A robot joint has a 3 mm gap between a standing and a turning barrel. Fill it so that it keeps out splash and dust to IP54 without braking the joint.

- Datum: the middle of the gap; its faces lie 1.5 mm to either side.
- One face belongs to the side that carries the part. A round seat there is 135 mm across.
- The other face turns against the part at up to 285°/s. It is flat and smooth between 136 and 137 mm diameter.
- The barrels are 138 to 140 mm across. The part should end within 1 mm of the larger's surface and show as a coloured line.
- It goes on over the end of the seat, without screws.
- Grease, coolant mist, indoor temperatures.
- Two in each arm, so 800 a year.

The part has to grip one side and only brush the other, so I give it a firm rim and a thin lip, in one piece of nitrile rubber, which stands oil and grease. A two-plate mould suits 800 a year.

The bore is moulded at 134 mm. Stretched 1 mm onto its seat, the ring holds itself. Its rim is 1.2 mm thick and lies against the carrying side.

From the rim a skirt 0.9 mm thick, moulded 140 mm across, runs along the outside and hides the gap. Once stretched, it stands about 0.5 mm proud of the larger barrel. It stops 0.3 mm short of the turning face, so it doesn't rub.

The lip slants inward from the skirt and reaches 0.4 mm past the turning face's plane. It is therefore bent lightly when fitted. Free room behind it lets it bend instead of being crushed, which keeps the drag low. It is greased at assembly.

The model, in CadQuery:

```python
"""Large seam ring."""

import cadquery as cq

EDGE = 0.3  # broken edge
RING_W = 3  # orange ring
RING_STRETCH = 1  # it is drawn as moulded, this much under its seat
LIP_T, LIP_ROOT, LIP_TIP, LIP_SQUEEZE = 1, 0.9, 2.3, 0.4  # its greased lip slants inward, between these distances from the outside
r = 70  # barrel
gear_d = 135


def seam_ring_profile(r, gear_d):
    """Its rim lies against the side that carries it, at +z. Its lip wipes the turning face, and has room behind it to bend into."""
    bore, w = (gear_d - RING_STRETCH) / 2, RING_W / 2
    root, tip, face, edge = r - LIP_ROOT, r - LIP_TIP, EDGE - w, -w - LIP_SQUEEZE
    return [
        (bore, EDGE),
        (root, EDGE),
        (root, face + LIP_T),
        (tip, edge + LIP_T),
        (tip, edge),
        (root, face),
        (r - EDGE, face),
        (r, face + EDGE),
        (r, w - EDGE),
        (r - EDGE, w),
        (bore, w),
    ]


ring = (
    cq.Workplane("XZ")
    .polyline(seam_ring_profile(r, gear_d))
    .close()
    .revolve(360, (0, 0, 0), (0, 1, 0))
)

result = ring
```
